Large circuit boards sag in the middle while parts are pressed onto them. Design a prop that stands on the lift plate and holds the board from below.

The plate is flat zinc-plated steel, 3 mm thick. With the board clamped, the distance from plate to board is 51.6 mm. Operators move the props by hand for each job, without tools, to any free spot. Such a spot may be only 8 mm across, and neighbouring parts can hang 15 mm down, no closer than 6 mm from the prop's axis.

One prop may have to carry 40 N. The plate rides on a table that accelerates at up to 25 m/s², also when the board is off the props. 600 a year.

To stand anywhere on a steel plate without tools, the prop gets a magnet in its foot: a 10 x 3 mm disc, glued flush into a 10.06 mm recess. The rest is turned from 6061 bar, which keeps it to about 23 g. At 25 m/s² that is 0.6 N sideways, so with friction of 0.2 the magnet must pull with roughly 3 N.

The foot is 18 mm in diameter and 24 mm high. It puts most of the mass low and gives the fingers a grip. Above it the prop narrows to 10 mm, and stays so slim over the top 21 mm, which clears parts that hang 15 mm down. The last 4 mm taper to a flat tip of 6 mm for the 8 mm spots. At 40 N the tip presses with 40 / 28 = 1.4 MPa.

The part in FreeCAD (millimetres):

```python
"""Support pin."""

import FreeCAD as App
import Part
from FreeCAD import Vector

LIP_Z = 7.2
LIFT_Z = (-49, -46)
BOARD_T = 1.6


def turned(profile):
    """The (radius, z) profile revolved about z."""
    points = [Vector(r, 0, z) for r, z in profile]
    face = Part.Face(Part.makePolygon(points + points[:1]))
    return face.revolve(Vector(0, 0, 0), Vector(0, 0, 1), 360)


def make_support_pin():
    height = LIP_Z - BOARD_T - LIFT_Z[1]
    return turned([(5.03, 0), (8.6, 0), (9, 0.4), (9, 24), (5, 30), (5, height - 4), (3, height), (0, height), (0, 3), (5.03, 3)])


result = make_support_pin()
Part.show(result)
```
